- Dark trim on the left side of a delivery robot's white base. It bridges the joint between front and rear cover, and ties the rear cover's front end down.
- Datum: y rearward from the drive axle, z up from the floor, mm.
- It lies in a bed 1.5 deep that crosses the joint at y 0. The bed's top edge is at z 180, from y −122 to 232. Its lower edge runs from (−131, 161) to (9, 161), (33, 148), (178, 148), (216, 162) and (232, 162).
- The covers taper 2 degrees each way from y 0 and turn into the rear corner past y 160. Their walls lean outward 0.8 degrees going up.
- A bracket behind the front cover has an M3 thread at y −22, z 170.
- The rear cover comes off rearward for battery changes, and the insert may come with it. A screw at the cover's rear and one through the right side's insert hold it too.
- 1,500 a year. Wiped wet.

One screw should release the joint, so the insert works as a strap. Tape holds it to the rear cover, and a single M3 screw at y −22 passes through it and the front cover into the bracket. With this screw and the cover's other two out, rear cover and insert leave together. The insert's front end lies 131 × tan 2° = 4.6 mm further in than the joint, so each side has to be eased out by about that much as the cover is drawn back.

It is moulded in dark ABS, which gives the colour without painting and follows the bed round the corner. The mould opens sideways, the way the insert is fitted.

The outline is 0.3 mm smaller than the bed all round, so that two covers with a joint between them can still take it. At 2 mm thick it stands about 0.5 mm proud of the covers, so a small step between them doesn't show at its edge. Two shallow fields, 0.75 mm deep, lie in the front part. The screw hole is drilled at the gate, which removes the mark.

The model, in FreeCAD:

```python
"""Left insert."""

import FreeCAD as App
import Part
from FreeCAD import Vector
from math import asin, cos, degrees, radians, sin, tan

HALF_W, HALF_L, CROWN_R, CORNER_R, SIDE_TAPER = 243, 268, 1300, 104, 2
BAND_Z = 85
BAND_TOP = 205
BAND_IN = 3.5
BAND_DRAFT = 0.8
INSERT = ((-131, 161, 1), (9, 161, 6), (33, 148, 6), (178, 148, 30), (216, 162, 20), (232, 162, 2), (232, 180, 2), (-122, 180, 2))
INSERT_T, INSERT_SINK, STAY_Y, STAY_HIGH = 2, 1.5, -22, 170
BOTTOM_T = 5
BOTTOM_Z = 98
FLOOR_Z = BOTTOM_Z + BOTTOM_T
CROWN_END = degrees(asin((HALF_W * cos(radians(SIDE_TAPER)) - CORNER_R + (CROWN_R - HALF_L) * sin(radians(SIDE_TAPER))) / (CROWN_R - CORNER_R))) - SIDE_TAPER
CORNER_END = 90 - SIDE_TAPER
CORNER_X, CORNER_Y = (CROWN_R - CORNER_R) * sin(radians(CROWN_END)), HALF_L - CROWN_R + (CROWN_R - CORNER_R) * cos(radians(CROWN_END))


def slope(angle):
    return tan(radians(angle))


def corner(angle, inset):
    """The point of the plan's corner whose normal stands at that angle from the y axis."""
    return CORNER_X + (CORNER_R - inset) * sin(radians(angle)), CORNER_Y + (CORNER_R - inset) * cos(radians(angle))


def side_x(y, inset):
    return HALF_W - inset / cos(radians(SIDE_TAPER)) - abs(y) * slope(SIDE_TAPER)


def band_inset(z):
    return BAND_IN + (BAND_TOP - 10 - z) * slope(BAND_DRAFT) - 0.4


def stay_lean(z):
    return (z - FLOOR_Z - STAY_T / 2) * slope(BAND_DRAFT)


STAY_IN = 8.2
STAY_T = 3


def outline(x, corners):
    """A face across the x axis through rounded corners (y, z, radius)."""
    points = [Vector(x, y, z) for y, z, r in corners]
    arcs = []
    for i, (y, z, r) in enumerate(corners):
        p = points[i]
        back = (points[i - 1] - p).normalize()
        ahead = (points[(i + 1) % len(points)] - p).normalize()
        half = back.getAngle(ahead) / 2
        reach = r / tan(half)
        middle = (back + ahead).normalize() * (r / sin(half) - r)
        arcs.append((p + back * reach, p + middle, p + ahead * reach))
    edges = []
    for i, arc in enumerate(arcs):
        edges.append(Part.Arc(*arc).toShape())
        edges.append(Part.LineSegment(arc[2], arcs[(i + 1) % len(arcs)][0]).toShape())
    return Part.Face(Part.Wire(edges))


def plan(inset, z):
    """The left half of the plan, cut off straight at its ends."""
    (ax, ay), (mx, my), (bx, by) = (corner(a, inset) for a in (CROWN_END, 45, CORNER_END))
    a, m, b = Vector(ax, ay, z), Vector(mx, my, z), Vector(bx, by, z)
    lines = Part.makePolygon([a, Vector(0, ay, z), Vector(0, -by, z), Vector(bx, -by, z), Vector(side_x(0, inset), 0, z), b])
    return Part.Wire(lines.Edges + [Part.Arc(b, m, a).toShape()])


def band_face(inset):
    """The drafted wall of the two covers (the band) at a depth under its face."""
    loft = Part.makeLoft([plan(band_inset(z) + inset, z) for z in (BAND_Z - 10, BAND_TOP + 10)], True, True)
    faces = []
    for face in loft.Faces:
        # the loft's straight walls are flat, so they become true planes
        if isinstance(face.Surface, Part.BSplineSurface):
            points = [v.Point for v in face.OuterWire.OrderedVertexes]
            face = Part.Face(Part.makePolygon(points + points[:1]))
        faces.append(face)
    return Part.makeSolid(Part.makeShell(faces))


def stay_screw(z):
    """The place of the bracket's screw at that height, with its z axis pointing outward."""
    face = STAY_IN - stay_lean(z)
    head = band_inset(z) + INSERT_SINK - INSERT_T + 0.68
    wall = App.Placement(Vector(side_x(STAY_Y, 0), STAY_Y, 0), App.Rotation(Vector(0, 0, 1), CORNER_END))
    lean = App.Placement(Vector(0, face, z), App.Rotation(Vector(1, 0, 0), 90 + BAND_DRAFT))
    return wall * lean * App.Placement(Vector(0, 0, face - head), App.Rotation())


def insert_body(play):
    return outline(150, INSERT).makeOffset2D(-play).extrude(Vector(250, 0, 0))


body = insert_body(0.3)
body = body.common(band_face(INSERT_SINK - INSERT_T - 0.05))
body = body.cut(band_face(INSERT_SINK - 0.05))
for field in (((-125, 164), (-85, 164), (-85, 177), (-119, 177)), ((-80, 164), (-3, 164), (-3, 177), (-80, 177))):
    pocket = outline(200, [(*c, 1) for c in field]).extrude(Vector(100, 0, 0))
    body = body.cut(pocket.cut(band_face(INSERT_SINK - INSERT_T + 0.7)))
hole = Part.makeCylinder(1.7, 6, Vector(0, 0, -5))
body = body.cut(hole.transformed(stay_screw(STAY_HIGH).toMatrix()))

result = body
Part.show(result)
```
